Each output and feed of a 12 A, 400 V panel switch needs a terminal that joins the wire clamp to a fixed contact. This is the right-hand one: seen from the screw head, with the wire leaving upward, the contact leg lies to the right. Six go into a switch, 600,000 a year.

Heights are from the shaft axis, depths from the rear of the contact cell, which is 8.8 mm deep. The leg stands in a slot that narrows to 1.2 mm at the cell's floor. It carries a contact rivet with a 2 mm shank at height 6.2 mm, depth 4.4 mm. A sill on the floor, 1.3 mm high, from height 5.6 to 8 mm, is there to take the pull of the wire.

The wire face is centred 5 mm to the side of the leg, at height 15.5 mm, depth 4.9 mm, in an 8 mm wide window. It faces rearward and leans outward by 30°. An M3 x 5 screw with a 7.4 x 6.6 mm clamp holds two 1.5 mm² wires or one of 2.5 mm². With 1.5 mm² wires, it reaches 2.8 mm below the wire face.

At 600,000 a year a progressive die is the obvious route: it cuts, bends and taps the part from strip. Brass conducts well enough, bends cleanly and holds a thread.

The strip is 1.2 mm thick, to be gripped at the floor of the slot. One right-angle bend joins pad and leg, with an inner radius of 1 mm, close to the strip's thickness. The 30° lean needs no second bend, because the leg's outline is cut at that angle to the pad.

The pad is 6.6 mm high, like the clamp. 1.2 mm of strip would give M3 only about two turns of thread, so a collar is drawn out below it. Together they make 2.4 mm, or nearly five turns, and the screw reaches through them.

A notch 2.5 mm wide and 1.6 mm high fits over the sill, so a pull on the wire cannot shift the contact. The narrowest section lies beside this notch, about 3.5 x 1.2 mm: 12 A / 4.2 mm² = 2.9 A/mm².

CAD program (CadQuery, mm):

```python
"""Right terminal. hand: the side on which the leg lies.

The origin is the centre of the wire face, with Y the way the wire leaves and Z toward the screw's head.
The brief's heights and depths lie at SLANT to these axes.
"""

import math

import cadquery as cq

WALL = 1.2
FIT = 0.05
PITCH = 10
CELL = PITCH - WALL
STRIP = 1.2
BEND_R = 1
LEG_FOOT = 2.9
SILL_FROM, SILL_TO, SILL_H = 5.6, 8, 1.3  # a sill in the leg's notch takes a pull on the wire
TIP_SHANK = 2
TIP_Y = 6.2
STAGGER, SLANT, PAD_Y, PAD_Z = 5, 30, 15.5, 4.9
PAD_H = 6.6
BEND_W = 4.5
SCREW_D = 3
THREAD_COLLAR = 1.2
CLAMP_W = 7.4


def span(plane, x0, x1, y0, y1):
    """A rectangle between limits, on the given plane."""
    return (
        cq.Workplane(plane)
        .moveTo((x0 + x1) / 2, (y0 + y1) / 2)
        .rect(abs(x1 - x0), abs(y1 - y0))
    )


def terminal_leg():
    """The leg that carries the fixed contact: Y along the wire, Z along the screw."""
    origin = (STAGGER - STRIP / 2, 0, 0)
    upright = cq.Plane(origin=origin, xDir=(0, 1, 0), normal=(1, 0, 0))
    angle = math.radians(SLANT)
    slanted = cq.Plane(
        origin=origin, xDir=(0, math.cos(angle), math.sin(angle)), normal=(1, 0, 0)
    )

    leg = span(slanted, LEG_FOOT - PAD_Y, PAD_H, PAD_Z - CELL, PITCH).extrude(STRIP)
    leg = leg.intersect(
        span(upright, -PAD_Y, BEND_W - PAD_H / 2, -PAD_Y, -STRIP - BEND_R).extrude(STRIP)
    )
    leg = (
        leg.edges("|X")
        .filter(lambda e: e.Center().y < 0 or e.Center().z < -2 * STRIP)
        .fillet(0.5)
    )

    # notch for the deck's sill
    foot = PAD_Z - CELL
    notch = span(
        slanted,
        SILL_FROM - FIT - PAD_Y,
        SILL_TO + FIT - PAD_Y,
        foot - 1,
        foot + SILL_H + 0.3,
    ).extrude(STRIP)
    leg = (
        leg.cut(notch)
        .edges("|X")
        .filter(
            lambda e: SILL_FROM - 0.5
            < slanted.toLocalCoords(e.Center()).x + PAD_Y
            < SILL_TO + 0.5
        )
        .fillet(0.3)
    )

    tip = (
        cq.Workplane(slanted)
        .moveTo(TIP_Y - PAD_Y, PAD_Z - CELL / 2)
        .circle(TIP_SHANK / 2)
        .extrude(STRIP)
    )
    return leg.cut(tip)


def terminal_pad():
    """The pad under the clamp, up to the bend, which is relieved."""
    pad = (
        span("XY", -CLAMP_W / 2, bend - 0.4, -PAD_H / 2, PAD_H / 2)
        .extrude(-STRIP)
        .edges("|Z")
        .fillet(0.5)
    )
    return pad.union(span("XY", 0, bend, -PAD_H / 2, BEND_W - PAD_H / 2).extrude(-STRIP))


hand = 1

bend = STAGGER - STRIP / 2 - BEND_R
bend_plane = cq.Plane(origin=(bend, 0, 0), xDir=(0, 1, 0), normal=(1, 0, 0))
bent = span(bend_plane, -PAD_H / 2, BEND_W - PAD_H / 2, -STRIP, 0).revolve(
    90, (0, -STRIP - BEND_R, 0), (1, -STRIP - BEND_R, 0)
)

# drawn collar, tapped M3
collar = cq.Workplane("XY").circle((SCREW_D + STRIP) / 2).extrude(-STRIP - THREAD_COLLAR)

terminal = (
    terminal_pad()
    .union(bent)
    .union(terminal_leg())
    .union(collar)
    .faces(">Z")
    .workplane(origin=(0, 0, 0))
    .hole(SCREW_D)
)
if hand < 0:
    terminal = terminal.mirror("YZ")

result = terminal
```
